Between the shoulder and elbow of a 5 kg robot arm runs one straight member with the wires inside it. Positions are along its axis from the shoulder's coupling face; the elbow's coupling face is at 251 mm.

- At each end it sits in a metal collar with a 79 H8 bore. The collars reach from −14 to 18 mm and from 230 to 265 mm.
- Each collar has four radial 4 mm pin holes, 90° apart, at −5 and 256 mm. The two sets must line up, because they keep the shoulder and elbow axes parallel.
- Peak load is 204 N m in bending. It is 204 N m in twist when the base swings a bent arm.
- Wires with a plug 19 mm across must pass through.
- Weight here loads the shoulder: 0.7 kg at most.
- It shows, and gets wiped down. 400 a year.

Bending and twist in every direction call for a round tube. Extruded 6061-T6 needs work only at its ends, which are turned down and reamed; the rest is painted.

The tube is 80 mm outside with a 3 mm wall and 278 mm long, about 0.52 kg. The ends are turned to 78.9 mm, which leaves 0.05 mm all round for glue in the 79 mm collars. The small step lets a collar's thin end run out nearly flush.

The weakest section is a turned end at its pin holes, with a modulus near 10,200 mm³. At 204 N m that gives 20 MPa, so even with the rise round a hole it stays far below yield. Twist puts 204,000 / (2π × 39.45² × 31.5) = 0.66 MPa on the shorter bond.

Four 4 mm holes at each end, reamed in one jig, take pins. These set the length and angle between the joints, so the steps needn't be exact.

The part in build123d (millimetres):

```python
"""Upper tube."""

import math
from dataclasses import dataclass
from build123d import *

LEAD = 0.5  # lead-in chamfer of bores and spigots
PILOT_PLAY = 0.02
BOND = 0.1  # glue gap, on the diameter
BEARING_GRIP = 0.01  # a journal is at most this much over its bearing's bore (k5)
END_GAP = 0.5  # along the axis, where the tolerances of a whole joint add up
PIN_D = 4


@dataclass(frozen=True)
class Reducer:  # hollow strain wave unit with crossed roller output bearing
    size: int
    flange_d: float
    flange_t: float
    pcd: float
    screw: tuple
    body_d: float
    depth: float  # seat to the end of the body
    out_z: float  # seat to the output face
    in_z: float  # seat to the input face
    bore: float
    shaft_d: float
    out_d: float
    out_pcd: float
    out_n: int
    out_screw: tuple
    in_d: float
    in_pcd: float
    rated: float
    peak: float
    grams: tuple  # housing, output, input


@dataclass(frozen=True)
class Motor:  # frameless, 48 V
    d: float
    stack: float
    length: float  # over the end windings
    gap_d: float
    bore: float
    rim: float
    torque: float
    amps: float  # at the most torque that the joint holds without end
    grams: tuple  # stack with the copper in its slots, end windings, rotor


@dataclass(frozen=True)
class Brake:  # slim spring-applied disc brake
    d: float
    length: float
    pcd: float
    grip: float  # under the screw heads
    screw: int
    torque: float
    watts: float
    grams: tuple  # body, disc


@dataclass(frozen=True)
class Drive:  # board, encoders and retaining plate under a cap
    name: str
    board_d: float
    hole_d: float
    post_r: float  # standoffs of board and plate
    plate_post: int  # board to plate
    cap_post_r: float
    plug_r: float
    ring_d: float  # output encoder ring
    reader_d: float
    reader_bore: float
    encoder_grams: tuple  # reader, motor ring, output ring
    grommet_d: float
    bus_nets: tuple  # of both bus plugs, from pin 1 on
    wire: str  # motor leads

    def plug(self, ref):
        return self.plug_r + PLUGS[ref][0], PLUGS[ref][1]


@dataclass(frozen=True)
class Size:
    name: str
    d: float
    length: float  # output end to the top of the cap
    branch_z: float
    branch_x: float
    seam: float
    cap_depth: tuple  # at the branch, and opposite
    cap_edge: float
    collar: tuple  # diameter and end of its land, end of its cone
    link_d: float  # the tube that a collar of this size takes
    wall: float
    spigot_d: float
    coupling_n: int
    coupling_screw: tuple
    coupling_z: float
    collar_pins: tuple  # lengths of the key pin and of the three others
    seat: float  # depth of the reducer's seat
    ring: float  # thickness of that seat
    web: float  # output flange under its screw heads
    rear_wall: float
    carrier_t: float
    carrier_screw_r: float
    bearing: tuple  # number, bore, outside, width, inner ring's outside
    wave: tuple  # strip and free height of the wave washer that preloads it
    tube_d: float  # cable tube
    board_post: int
    leads: tuple  # free lengths: motor, brake, encoder
    bus: tuple  # free lengths to the plugs: from the grommet, from the tie
    bundle: float  # the wires in the shaft together
    reducer: Reducer
    motor: Motor
    brake: Brake
    drive: Drive

    r = property(lambda j: j.d / 2)
    branch_r = property(lambda j: j.r - 0.5)
    neck_r = property(lambda j: j.r - BAND_T)
    mouth_r = property(lambda j: j.r - SKIRT)
    throat_r = property(lambda j: j.spigot_d / 2 - SHOULDER)
    neck_z = property(lambda j: -j.seam - TRIM_W)
    spigot_r = property(lambda j: (j.spigot_d - PILOT_PLAY) / 2)
    out_face = property(lambda j: j.seat - j.reducer.out_z)
    in_face = property(lambda j: j.seat + j.reducer.in_z)
    hub_end = property(lambda j: min(-SPIGOT, j.out_face - 7))
    tie_r = property(lambda j: j.tube_d / 2 + 4)
    bulkhead = property(lambda j: j.seat + j.reducer.depth + 1.5)
    stator_r = property(lambda j: (j.motor.d + BOND) / 2)
    barrel_r = property(lambda j: j.motor.d / 2 + 4)
    rotor_z = property(lambda j: j.in_face + 1.5)
    stack_z = property(lambda j: j.rotor_z + MAGNET_OVERHANG)
    stack_end = property(lambda j: j.stack_z + j.motor.stack)
    winding_end = property(lambda j: j.stack_end + (j.motor.length - j.motor.stack) / 2)
    lead_r = property(lambda j: round((j.motor.d + j.motor.gap_d) / 2 - 1) / 2)
    wall_z = property(lambda j: j.winding_end + 1)
    carrier_z = property(lambda j: j.wall_z + j.rear_wall)
    carrier_top = property(lambda j: j.carrier_z + j.carrier_t)
    carrier_r = property(lambda j: j.drive.post_r + SINK_W / 2)
    journal_d = property(lambda j: j.bearing[1] + BEARING_GRIP)
    pilot_d = property(lambda j: j.bearing[2] + 6)
    brake_z = property(lambda j: j.carrier_top - 2.5)
    board_z = property(lambda j: j.carrier_top + j.board_post)
    pad_z = property(lambda j: j.board_z - PAD_FITTED)
    board_top = property(lambda j: j.board_z + BOARD_T)
    plate_z = property(lambda j: j.board_top + j.drive.plate_post)
    plate_top = property(lambda j: j.plate_z + PLATE_T)
    ring_z = property(lambda j: j.plate_z - READER_T - ENCODER_GAP - RING_T)
    shaft_end = property(lambda j: j.ring_z - END_GAP)
    tube_end = property(lambda j: j.plate_z - GROMMET_LIP - END_GAP)
    register_r = property(lambda j: j.r - RIM_W)
    register_z = property(lambda j: j.length - j.cap_depth[1] - 2)
    disc_r = property(lambda j: round(0.28 * j.d))
    flats = property(lambda j: j.bearing[1] - 1.2)


MOTOR_RAIL, CONTROL_RAIL, WRIST_RAIL = "+48V", "+48V_CTL", "+48V_WRIST"
ARM_DRIVE = Drive("Arm", board_d=92, hole_d=33, post_r=41, plate_post=15, cap_post_r=26, plug_r=34, ring_d=32, reader_d=46, reader_bore=24,
                  encoder_grams=(20, 17, 7), grommet_d=19, wire="AWG16",
                  bus_nets=(MOTOR_RAIL, MOTOR_RAIL, CONTROL_RAIL, "CANH", "GND", "GND", WRIST_RAIL, "CANL"))
LARGE = Size("Large", d=120, length=153, branch_z=82, branch_x=72, seam=12, cap_depth=(12, 60), cap_edge=7, collar=(112, 3, 18), link_d=80,
             wall=4.5, spigot_d=108, coupling_n=16, coupling_screw=(4, 10), coupling_z=-7, collar_pins=(20, 16), seat=18, ring=9, web=6, rear_wall=6,
             carrier_t=7.5, carrier_screw_r=39.5, bearing=(6805, 25, 37, 7, 28.8), wave=(0.4, 2.8), tube_d=20, board_post=19,
             leads=(95, 50, 35), bus=(45, 46), bundle=4.5, drive=ARM_DRIVE,
             reducer=Reducer(25, flange_d=115, flange_t=9, pcd=102, screw=(4, 16), body_d=90, depth=27.5, out_z=21, in_z=33.5, bore=29, shaft_d=35,
                             out_d=76, out_pcd=57, out_n=12, out_screw=(4, 12), in_d=42, in_pcd=35.5, rated=87, peak=204, grams=(1428, 420, 200)),
             motor=Motor(85, stack=23, length=34, gap_d=63, bore=51, rim=2.2, torque=2.4, amps=14.2, grams=(400, 140, 190)),
             brake=Brake(72, length=18, pcd=65, grip=11.5, screw=16, torque=2.5, watts=8, grams=(340, 24)))
MEDIUM = Size("Medium", d=108, length=140, branch_z=74, branch_x=65, seam=10, cap_depth=(11, 54), cap_edge=6, collar=(102, 11, 21), link_d=80,
              wall=4, spigot_d=97, coupling_n=16, coupling_screw=(3, 8), coupling_z=-6.2, collar_pins=(14, 10), seat=16, ring=9, web=6, rear_wall=6,
              carrier_t=7.5, carrier_screw_r=33, bearing=(6804, 20, 32, 7, 23.8), wave=(0.4, 2.2), tube_d=15, board_post=15,
              leads=(95, 55, 35), bus=(45, 46), bundle=2.7, drive=ARM_DRIVE,
              reducer=Reducer(20, flange_d=95, flange_t=8, pcd=84, screw=(3, 16), body_d=74, depth=25.5, out_z=19, in_z=31.5, bore=21, shaft_d=26,
                              out_d=62, out_pcd=46, out_n=8, out_screw=(4, 12), in_d=34, in_pcd=27.5, rated=52, peak=107, grams=(938, 276, 120)),
              motor=Motor(70, stack=18, length=28, gap_d=51, bore=40, rim=2, torque=1.25, amps=6.5, grams=(161, 110, 113)),
              brake=Brake(58, length=14, pcd=51, grip=11.5, screw=16, torque=1.0, watts=5, grams=(170, 14)))
MAGNET_OVERHANG = 2
SKIRT = 2.3
SPIGOT = 14
SHOULDER = 3
KEY_Z = -5
BAND_T = 2
TRIM_W = 2.5
BOARD_T = 1.6
PLATE_T = 3
SINK_W = 8
PAD_FITTED = 1.2
READER_T, RING_T, ENCODER_GAP = 5, 4.2, 0.5  # dual encoder
GROMMET_LIP = 1
PLUGS = {"J1": (2, -32), "J2": (2, -65), "J3": (-2.5, 158), "J4": (4, 230), "J5": (0, 184)}  # branch, tube, motor, brake, encoder: out from plug_r, angle
RIM_W = 3.5  # the housing's wall where it is bored to centre the cap
UPPER_ARM = 410
UPPER_WALL = 3
TUBE_STEP = 0.5
TUBE_START = -13.5


def polar(r, angle, z=0):
    return r * math.cos(math.radians(angle)), r * math.sin(math.radians(angle)), z


def evenly(n, start=0):
    return [start + 360 * k / n for k in range(n)]


def radial(r, angle, z):
    """A place on a round wall, looking outward."""
    return Location(Plane(origin=polar(r, angle, z), x_dir=(0, 0, 1), z_dir=polar(1, angle)))


def pin_places(r):
    """The key pin of a spigot, and the three more that a collar has."""
    return [radial(r, a, KEY_Z) for a in evenly(4)]


def section(points, plane=Plane.XZ):
    """Half section of a round piece, from corners (r, z) or (r, z, fillet)."""
    corners = list(dict.fromkeys(p[:2] for p in points))
    with BuildSketch(plane) as half:
        with BuildLine():
            Polyline(corners, close=True)
        make_face()
        for r, z, radius in (p for p in points if len(p) == 3):
            fillet(half.vertices().sort_by_distance((r, z, 0))[0], radius)
    return half.sketch


def spin(points, place=Location(), mode=Mode.ADD):
    """Revolves a half section about the z axis of a place, in the open BuildPart."""
    at = Plane(place)
    revolve(section(points, Plane(at.origin, x_dir=at.x_dir, z_dir=-at.y_dir)), Axis(at.origin, at.z_dir), mode=mode)


FLIP = Rot(180, 0, 0)
UPPER_SPAN = UPPER_ARM - LARGE.branch_x - LARGE.seam - MEDIUM.branch_x - MEDIUM.seam  # coupling to coupling


def link_tube_profile(first, second, span, wall):
    """A tube with both ends turned down for its collars; the pins, not the steps, set the link's length."""
    outer, z0, z1 = first.link_d / 2, first.collar[2] + BOND, span - second.collar[2] - BOND
    seat, start, end = outer - TUBE_STEP - BOND / 2, TUBE_START, span - TUBE_START
    return [(outer - wall, start), (seat - LEAD, start), (seat, start + LEAD), (seat, z0), (outer, z0),
            (outer, z1), (seat, z1), (seat, end - LEAD), (seat - LEAD, end), (outer - wall, end)]


def link_pin_places(j, span):
    """One jig reams both ends, which keeps the axes of a link's two joints parallel."""
    return [end * place for end in (Location(), Pos(0, 0, span) * FLIP) for place in pin_places(j.link_d / 2)]


UPPER_TUBE, UPPER_PINS = link_tube_profile(LARGE, MEDIUM, UPPER_SPAN, UPPER_WALL), link_pin_places(LARGE, UPPER_SPAN)
profile = UPPER_TUBE
pins = UPPER_PINS

with BuildPart() as tube:
    spin(profile, Rot(0, 0, 45))
    with Locations(*pins):
        Hole(PIN_D / 2, 2 * PIN_D)

result = tube.part
```
